- Holds a small diaphragm air pump in a floor robot and keeps its buzz out of the plastic chassis.
- Datum: centre of a pocket in the chassis, on the pocket's floor.
- Pocket: 16.7 mm across the pump, 15.7 mm along it, 2.3 mm deep, open at the top.
- Pump: round, 13 mm across, 14 g. Its axis is level, 9 mm above the datum. The 13 mm body runs from 10 mm on one side of the datum to 16 mm on the other.
- A soft air tube leaves one end of the pump, wires the other.
- Both pump and part are fitted by hand, without tools.
- Indoors, 5 to 40 °C; knocks when the robot hits furniture.
- 300,000 a year.

The pump weighs only 14 g, so a block of soft rubber can hold it by friction alone. Silicone stays soft for years, and a shape this plain is quickly pressed.

The block is 17 × 16 mm in plan, 0.3 mm more than the pocket each way, so it is pushed in and stays. Its bore is 12.7 mm for a 13 mm pump, which grips the body without a clamp. At 16 mm long it lies wholly on the body's 13 mm part.

The bore's centre is 9 mm above the base. That leaves 2.65 mm of rubber below the bore and about 2.15 mm at the sides and top. Where the pump leaves the block it passes only 0.2 mm above the pocket's rim, so a hard knock may let it touch there.

Above the square base the outside follows the pump in a half round. The section is the same from end to end, and the pump slides in along its axis.

The part in FreeCAD (millimetres):

```python
"""Pump cradle. Lies along the pump; x is across, y up, z along the pump. The origin is on the pump's axis, 9 above the datum."""

from math import sqrt

import FreeCAD as App
import Part
from FreeCAD import Vector

FLOOR_TOP = 25
PUMP_AT = (-76, 114, 34)
CRADLE_SIZE = (17, 16)
CORNER_RADIUS = 0.5
BORE_DIAMETER = 12.7

r = CRADLE_SIZE[0] / 2
length = CRADLE_SIZE[1]
bottom = FLOOR_TOP - PUMP_AT[2]
z0 = -length / 2

# Round top, straight sides and a flat foot with rounded corners
cx = r - CORNER_RADIUS
cy = bottom + CORNER_RADIUS
d = CORNER_RADIUS / sqrt(2)

profile = Part.Wire([
    Part.Arc(Vector(r, 0, z0), Vector(0, r, z0), Vector(-r, 0, z0)).toShape(),
    Part.LineSegment(Vector(-r, 0, z0), Vector(-r, cy, z0)).toShape(),
    Part.Arc(Vector(-r, cy, z0), Vector(-cx - d, cy - d, z0), Vector(-cx, bottom, z0)).toShape(),
    Part.LineSegment(Vector(-cx, bottom, z0), Vector(cx, bottom, z0)).toShape(),
    Part.Arc(Vector(cx, bottom, z0), Vector(cx + d, cy - d, z0), Vector(r, cy, z0)).toShape(),
    Part.LineSegment(Vector(r, cy, z0), Vector(r, 0, z0)).toShape(),
])
body = Part.Face(profile).extrude(Vector(0, 0, length))
bore = Part.makeCylinder(BORE_DIAMETER / 2, length + 2, Vector(0, 0, z0 - 1))

result = body.cut(bore)
Part.show(result)
```
